Upper housing for a bench mixer: a sloping control console in front and a tower behind that surrounds the drive. Datum: motor axis, bench z = 0, front −y.

Below, it meets the lower shell on a plane 45.1 mm high at y = −97, rising 7.5° rearward, outline 141 x 190 mm. The shell's lip stands 1.4 mm up, 1.45 mm in from the outside. Two 2.9 mm screws come up at (±48, −84) from seats at z = 33. A deck drops 2 mm into the tower's mouth at z = 75.5, where the tower spans y −70 to 69.5.

The console face lies 3 mm above the joint plane. In its own axes, centred at y = −97.4, it takes a lens 108 mm wide, y −17.5 to 18, 2 mm thick with 15 mm corners. Under that are a 52 x 21 mm display at the centre, an encoder at (−40, 2) and a touch spring at (35, −4). Their board lies 7.5 mm below the face, with 2.2 mm screws at (−32, 12), (−32, −9.5), (32, 11), (45, −4).

It is wiped with ethanol. No side slides. 3,000 yearly.

The outside is the face of the product and is wiped daily, so I choose PC-ABS, injection moulded, with 2.5 mm walls and 1° draft. Everything draws straight up and down, as no slide is allowed, except at the tray's rear wall: on the tilted console it overhangs by about 0.16 mm, so the part has to spring off the steel there.

Console and tower are one shell. A cove along the front of the tower's foot makes that corner easy to wipe. Along the lower edge the inner half of the wall is cut back, so the outer half laps over the shell's lip with 0.2 mm of play.

A bezel 1 mm high frames the lens tray. The tray's floor holds the lens all round for glue and is open only for the display, encoder and touch spring.

The board lies 7.5° off the tool's pull. Its four posts therefore stand upright and end on the tilted plane, and their 1.8 mm pilots are drilled square to the board after moulding. Moulded pilots at that angle would need slides. Two bosses reach down to z = 33 for the console screws.

CAD program (build123d, mm):

```python
"""Upper housing."""

import functools
import math
from build123d import *

WALL, DRAFT, CORE_DRAFT = 2.5, 1, 0.6
HALF, FRONT, REAR, TOWER_FRONT, WIDEST = 70, -119.5, 69.5, -70, -23
SIDE_R, FRONT_R, REAR_R, TOWER_R = 290, 270, 245, 330
FRONT_CORNER, REAR_CORNER, TOWER_CORNER = 24, 26, 38
SOLE = 11.5
TOP = 75.5
SLOPE, SEAM_Z, SKIRT, CONSOLE_Y = 7.5, 45.1, 3, -97
SEAM = Plane(Pos(0, CONSOLE_Y, SEAM_Z) * Rot(SLOPE, 0, 0))
CONSOLE = SEAM.offset(SKIRT)
COVE = [(2.6, -0.15), (1.3, 0.3), (0.45, 1.1), (-0.2, 2.5)]  # reach from the tower, height over the console
LIP = 1.4
PLAY = 0.2
POSTS, POST_TOP = [(48, -84), (-48, -84)], 33  # under the console
BOSS_R = 3.1
LENS_HALF, LENS_FRONT, LENS_REAR, LENS_CORNER, LENS_T, BEZEL_W, BEZEL_H = 54, -17.5, 18, 15, 2, 3, 1
DISPLAY, KNOB_AT, KEY_AT = (52, 21), (-40, 2), (35, -4)
PANEL_Z = -7.5
PANEL_HOLES = [(-32, 12), (-32, -9.5), (32, 11), (45, -4)]
PANEL, PILOT, PILOT_DEPTH = CONSOLE.offset(PANEL_Z), 1.8, 5.2


def plan(inset=0, front=FRONT, front_r=FRONT_R, corner=FRONT_CORNER, half=HALF, rear=REAR):
    """Four bowed sides with round corners."""
    with BuildSketch() as outline:
        with Locations(Pos(0, front + front_r) * Rot(0, 0, 90)):
            Circle(front_r - inset)
        for x, y, r, turn in ((half - SIDE_R, WIDEST, SIDE_R, 180), (SIDE_R - half, WIDEST, SIDE_R, 0), (0, rear - REAR_R, REAR_R, -90)):
            with Locations(Pos(x, y) * Rot(0, 0, turn)):
                Circle(r - inset, mode=Mode.INTERSECT)
        fillet(outline.vertices().sort_by(Axis.Y)[:2], corner - inset)
        fillet(outline.vertices().sort_by(Axis.Y)[-2:], REAR_CORNER - inset)
    return outline.face()


def tower_plan(inset=0, ahead=0):
    return plan(inset, TOWER_FRONT - ahead, TOWER_R, TOWER_CORNER)


@functools.cache
def drafted(outline, inset=0):
    """An outline at the top of the tower, drawn down with the housing's draft."""
    return Solid.extrude_taper(Pos(Z=SOLE) * outline(inset - (TOP - SOLE) * math.tan(math.radians(DRAFT))), (0, 0, TOP - SOLE), DRAFT)


def level(outline, inset, plane):
    """Where a drafted wall meets a sloping plane."""
    return drafted(outline, inset).split(plane, Keep.BOTTOM).faces().filter_by(plane).sort_by(SortBy.AREA)[-1]


def turned(*profile):
    """A solid round z from (radius, height) corners."""
    with BuildPart() as part:
        with BuildSketch(Plane.XZ):
            Polygon(*profile, align=None)
        revolve()
    return part.part


def taper(r, z0, z1, draft=DRAFT):
    """A boss or core pin of radius r at its free end z1, growing toward z0."""
    return turned((0, z0), (r + abs(z1 - z0) * math.tan(math.radians(draft)), z0), (r, z1), (0, z1))


def lens_plan(grow=0):
    with BuildSketch() as outline:
        with Locations((0, LENS_REAR + grow)):
            Rectangle(2 * (LENS_HALF + grow), 60, align=(Align.CENTER, Align.MAX))
        with Locations((0, LENS_FRONT + FRONT_R)):
            Circle(FRONT_R + grow, mode=Mode.INTERSECT)
        fillet(outline.vertices(), LENS_CORNER + grow)
    return outline.face()


def stepped(inset):
    """Console and tower as one solid, so far inside the housing's skin."""
    return drafted(plan, inset).split(CONSOLE.offset(-inset), Keep.BOTTOM) + drafted(tower_plan, inset)


@functools.cache
def skin():
    """The housing's outside: a console with a round edge, the tower, and a cove at its foot that fades toward the sides."""
    cove = [level(functools.partial(tower_plan, ahead=reach + 0.8), 0.8, CONSOLE.offset(h)).outer_wire() for reach, h in COVE]
    with BuildPart() as form:
        add(drafted(plan, -0.1))
        split(bisect_by=CONSOLE, keep=Keep.BOTTOM)
        fillet(form.faces().filter_by(CONSOLE)[0].edges(), 1)
        add(drafted(plan), mode=Mode.INTERSECT)
        add(drafted(tower_plan))
        add(Solid.make_loft(cove))
    return form.part


drilled = True

tray = CONSOLE.offset(BEZEL_H - LENS_T)
with BuildPart() as housing:
    add(skin())
    split(bisect_by=SEAM, keep=Keep.TOP)
    add(stepped(WALL), mode=Mode.SUBTRACT)
    extrude(level(plan, WALL / 2, SEAM) - level(plan, WALL + PLAY, SEAM), LIP + 0.1, dir=(0, 0, 1), mode=Mode.SUBTRACT)
    loft([CONSOLE * lens_plan(BEZEL_W), CONSOLE.offset(BEZEL_H) * lens_plan(1.2)], ruled=True)
    with BuildSketch(CONSOLE.offset(BEZEL_H)):
        add(lens_plan(PLAY))
    extrude(amount=-LENS_T, taper=3, mode=Mode.SUBTRACT)
    with BuildSketch(tray):  # the lens lies in a tray, which is open for the display, the encoder and the touch spring
        RectangleRounded(DISPLAY[0] + 1.4, DISPLAY[1] + 1.4, 0.7)
        with Locations(KNOB_AT, KEY_AT):
            Circle(4.7)
    extrude(amount=WALL, dir=(0, 0, -1), mode=Mode.SUBTRACT)
    for x, y in PANEL_HOLES:  # upright posts for the panel board, drilled square to the console
        add((Pos(PANEL.from_local_coords((x, y, 2))) * taper(2.4, 3.6, -3)).split(PANEL, Keep.TOP))
        if drilled:
            add(PANEL * Pos(x, y) * turned((0, 0), (PILOT / 2, 0), (PILOT / 2, PILOT_DEPTH), (0, PILOT_DEPTH + 0.3 * PILOT)), mode=Mode.SUBTRACT)
    ceiling = CONSOLE.origin.Z + (POSTS[0][1] - CONSOLE_Y) * math.tan(math.radians(SLOPE)) - WALL
    with Locations(*POSTS):  # two screws hold the console down
        add(taper(BOSS_R, ceiling + 0.6, POST_TOP))
        add(taper(1.05, POST_TOP, ceiling - 0.5, CORE_DRAFT), mode=Mode.SUBTRACT)

result = housing.part
```
